Half of a closure that holds a pressing pad down on the forearm. It goes from the pad's lower row of snaps round under the arm.

- Snap pins: 2 mm, at 16, 58, 110 and 161 mm from the wrist edge, 6 mm out on a 12 mm flat band. Each snap's base is 10.4 mm across.
- The pad's edge lies 20.5 mm from the middle of the back, with a cut-out of 5.6 mm radius round each snap.
- The other half brings four hook patches, 25 mm wide and 20 mm long, centred 39, 74, 109 and 143 mm from the wrist edge. Measured from the middle of the back round the lower side, their centres land at 83 to 121 mm for the first patch and 110 to 162 mm for the last, depending on the arm.
- Pull: 2.5 N at each patch, 10 N at worst, without stretching.
- The sleeve below is 185 mm long, with ends slanted 22 and 8 degrees. 20 a year.

The patches need loop to land on, and the pull needs cloth that doesn't give. One woven polyester with a low loop pile does both, with no separate loop tape to sew on. The warp runs round the arm, along the pull, and the pile faces outward.

The range of arms sets the length. The wing goes under the arm and on up the far side, and at the last patch it ends about 168 mm round from the middle of the back. A patch centred at 162 mm then still has about four fifths of its length on loop.

Beside the pad the edge keeps 0.3 mm clear. At each snap a round ear, 10.6 mm across, reaches into the pad's cut-out, so the 10.4 mm base clamps cloth all round its pin. The ends are cut 7 and 16 mm inside the sleeve's, at the same slants, which still leaves about 6 and 7 mm of cloth beyond the outermost pins. It is laser cut flat.

CAD program (CadQuery, mm):

```python
"""Loop wing."""

from math import cos, radians, sin, tan
import cadquery as cq

CLOTH = 0.4
SLEEVE_LENGTH = 185
ARM_ENDS = (-5, SLEEVE_LENGTH + 5)  # the arm's form runs on past both edges
WRIST_WIDTH, ELBOW_WIDTH = 62, 96  # of the arm that it fits
WRIST_GIRTH, ELBOW_GIRTH = 170, 285  # of that arm
UNDERSIZE = 0.05
WRIST_SLANT, ELBOW_SLANT = 22, 8  # both ends are cut back toward the underside
BACK_R, BACK_ANGLE = 34, 30  # the arc that the pad lies on
BAND = 12  # the flat strip under each row of snaps
FLANK_ANGLE = 60  # where the flank turns into the underside
WING_WRIST, WING_ELBOW = 7, 16  # from the sleeve's ends
WING_ROOM = 0.3  # round the pad
WING_LAP = 120  # how far the loop wing runs up the far side, as an angle from the back of the arm
PAD_MIDDLE, PAD_WIDTH = 85, 41
FILM, BODY_THICK = 0.5, 3  # the pad's layers: a sheet on each face, and the body between them
BODY_TOP = FILM + BODY_THICK
SCALLOP_R = 5.6  # the pad's cut-out at each snap
SNAP_X = (16, 58, 110, 161)
SNAP_RUN = 6  # from the end of the arc, along the band
PIN_HOLE = 2.2
SIDES = (1, -1)


def on_band(x, side, run, lift=0):
    """A place on a snap band, run beyond the arc's end and lift above the sleeve; its z is the band's normal."""
    return (
        cq.Location((x, 0, -BACK_R))
        * cq.Location((0, 0, 0), (1, 0, 0), -side * BACK_ANGLE)
        * cq.Location((0, side * run, BACK_R + lift))
    )


def in_section(side, run, lift):
    """A place on a snap band, in a section across the arm."""
    return tuple(on_band(0, side, run, lift).toTuple()[0][1:])


SHOULDER = in_section(1, BAND, 0)
SNAPS = [on_band(x, side, SNAP_RUN) for side in SIDES for x in SNAP_X]


def taper(x, wrist, elbow):
    return wrist + (elbow - wrist) * x / SLEEVE_LENGTH


def on_arc(centre, radius, angle, side=1):
    """The point of an arc in a section whose normal stands at angle from the back of the arm."""
    return side * (centre[0] + radius * sin(radians(angle))), centre[1] + radius * cos(radians(angle))


def flank(x):
    """Centre and radius of the flank at x, which follow from the arm's width."""
    radius = (taper(x, WRIST_WIDTH, ELBOW_WIDTH) / 2 - SHOULDER[0]) / (1 - sin(radians(BACK_ANGLE)))
    return on_arc(SHOULDER, -radius, BACK_ANGLE), radius


def cut_girth(x):
    return (1 - UNDERSIZE) * taper(x, WRIST_GIRTH, ELBOW_GIRTH)


def belly(x, drop=0):
    """Centre and radius of the arc that, with the flat underside, takes what the back leaves of the cut girth.
    A layer that lies over others leaves the flank at the same place, and passes drop further down."""
    centre, radius = flank(x)
    start = on_arc(centre, radius, FLANK_ANGLE)
    left = cut_girth(x) / 2 - BACK_R * radians(BACK_ANGLE) - BAND - radius * radians(FLANK_ANGLE - BACK_ANGLE)
    radius = (left - start[0]) / (radians(180 - FLANK_ANGLE) - sin(radians(FLANK_ANGLE))) + drop / (1 + cos(radians(FLANK_ANGLE)))
    return on_arc(start, -radius, FLANK_ANGLE), radius


LOOP_DROP = CLOTH  # over a tape, as thick as this cloth, that covers the sleeve's lengthwise seam on the underside


def arc_points(arc, lift, start, end, side):
    """Both ends and the middle of a stretch of flank or belly, lift above it."""
    centre, radius = arc
    return [on_arc(centre, radius + lift, angle, side) for angle in (start, (start + end) / 2, end)]


def between(start, end):
    """The room between two slanted cuts, each given by its x on the back of the arm and its slant."""
    top, bottom = 20, -100
    corner = lambda cut, z: (cut[0] - z * tan(radians(cut[1])), z)
    return (
        cq.Workplane("XZ")
        .polyline([corner(start, top), corner(start, bottom), corner(end, bottom), corner(end, top)])
        .close()
        .extrude(80, both=True)
    )


WING_CUTS = (WING_WRIST, WRIST_SLANT), (SLEEVE_LENGTH - WING_ELBOW, -ELBOW_SLANT)


def pad_room(grow, length):
    """The pad's plan, drawn right through the back of the sleeve."""
    scallops = [(snap * cq.Location((0, 0, BODY_TOP / 2))).toTuple()[0][:2] for snap in SNAPS]
    return (
        cq.Workplane("XY")
        .center(PAD_MIDDLE, 0)
        .rect(length + 2 * grow, PAD_WIDTH + 2 * grow)
        .extrude(22, both=True)
        .cut(cq.Workplane("XY").pushPoints(scallops).circle(SCALLOP_R - grow).extrude(22, both=True))
    )


side = -1
drop = LOOP_DROP


def course(x, lift):
    """The points of one face of the cloth in the section at x, from the back of the arm round to the lap."""
    return [
        in_section(side, 0, lift),
        *arc_points(flank(x), lift, BACK_ANGLE, FLANK_ANGLE, side),
        *arc_points(belly(x, drop), lift, FLANK_ANGLE, 180, side)[1:],
        *arc_points(belly(x, drop), lift, 180, WING_LAP, -side),
    ]


def section(x):
    inner, outer = course(x, 0), course(x, CLOTH)
    return (
        cq.Workplane("YZ", origin=(x, 0, 0))
        .moveTo(*inner[0])
        .lineTo(*inner[1])
        .threePointArc(inner[2], inner[3])
        .threePointArc(inner[4], inner[5])
        .lineTo(*inner[6])
        .threePointArc(inner[7], inner[8])
        .lineTo(*outer[8])
        .threePointArc(outer[7], outer[6])
        .lineTo(*outer[5])
        .threePointArc(outer[4], outer[3])
        .threePointArc(outer[2], outer[1])
        .lineTo(*outer[0])
        .close()
        .val()
    )


sheet = (
    cq.Workplane(obj=cq.Solid.makeLoft([section(x) for x in ARM_ENDS], True))
    .intersect(between(*WING_CUTS))
    .cut(pad_room(WING_ROOM, 2 * SLEEVE_LENGTH))
)
for snap in SNAPS:
    sheet = sheet.cut(cq.Workplane(cq.Plane(snap)).circle(PIN_HOLE / 2).extrude(2, both=True))

result = sheet
```
